Please design the foot plate of a 6 m steel column that carries a furnace's lifts. Measure from the column's centreline, x to the side and y to the rear.

- Above: two tubes 350 mm square, centred at y -175 and 175. Gussets 20 mm thick reach 75 mm out from both sides of the tubes at y -300, -100, 100 and 300.
- Below: a pedestal flange with M24 threads at x ±218 and y -350, -200, 0, 200 and 370.
- Through it: three hoses rise inside the front tube, all within 117 mm of that tube's centre.

The joint takes 60 kN m of bending from any side and 80 kN downward. The column stands indoors. It is erected on site, so the bolts have to find their threads with the column hanging from a crane. Quantity: 300 a year.

Everything here is flat, so the flange is cut from 40 mm S235 plate and drilled, then welded to the tubes. It measures 510 × 820 mm. The gussets end 250 mm from the centreline, and the plate's edge at 255 leaves a ledge for their welds.

Ten holes of 26 mm give each M24 bolt 1 mm of play all round, which helps while the column hangs. They fall beside the gussets, where a spanner can reach.

Sideways bending loads one row most: 60 kN m × 473 / (5 × (473² + 37²)) = 25 kN a bolt. The bolts stand 43 mm from the tube's face. At the front bolt, with a strip 115 mm wide, the plate sees 25 kN × 43 × 6 / (115 × 40²) = 35 MPa.

A 240 mm opening under the front tube clears the outermost hose by 3 mm and leaves the tube's walls fully seated. The rear tube has the same opening.

CAD program (FreeCAD, mm):

```python
"""Column flange."""

import FreeCAD as App
import Part
from FreeCAD import Vector


def grid(xs, ys, zs):
    return [Vector(x, y, z) for x in xs for y in ys for z in zs]


def both(half, middle=0):
    return (middle - half, middle + half)


CLEAR = {4: 4.5, 5: 5.5, 6: 6.6, 8: 9, 10: 11, 12: 13.5, 16: 17.5, 20: 22, 24: 26}
COLUMN_TUBE = 350
COLUMN_FLANGE_T = 40
COLUMN_PLATE = (both(255), (-390, 430), 15)  # x range, y range, corner radius
COLUMN_BOLTS = grid(both(218), (-350, -200, 0, 200, 370), [0])


def plate(us, vs, radius, thickness):
    """A plate on the XY plane with rounded corners."""
    box = Part.makeBox(us[1] - us[0], vs[1] - vs[0], thickness, Vector(us[0], vs[0], 0))
    corners = [e for e in box.Edges if e.BoundBox.ZLength > thickness / 2]
    return box.makeFillet(radius, corners)


def drill(shape, points, diameter, depth):
    return shape.cut([Part.makeCylinder(diameter / 2, depth, p) for p in points])


hole = CLEAR[24]

piece = plate(*COLUMN_PLATE, COLUMN_FLANGE_T)
piece = drill(piece, COLUMN_BOLTS, hole, COLUMN_FLANGE_T)
piece = drill(piece, grid([0], both(COLUMN_TUBE / 2), [0]), 240, COLUMN_FLANGE_T)  # openings inside the tubes; the hoses rise through the front one

result = piece
Part.show(result)
```
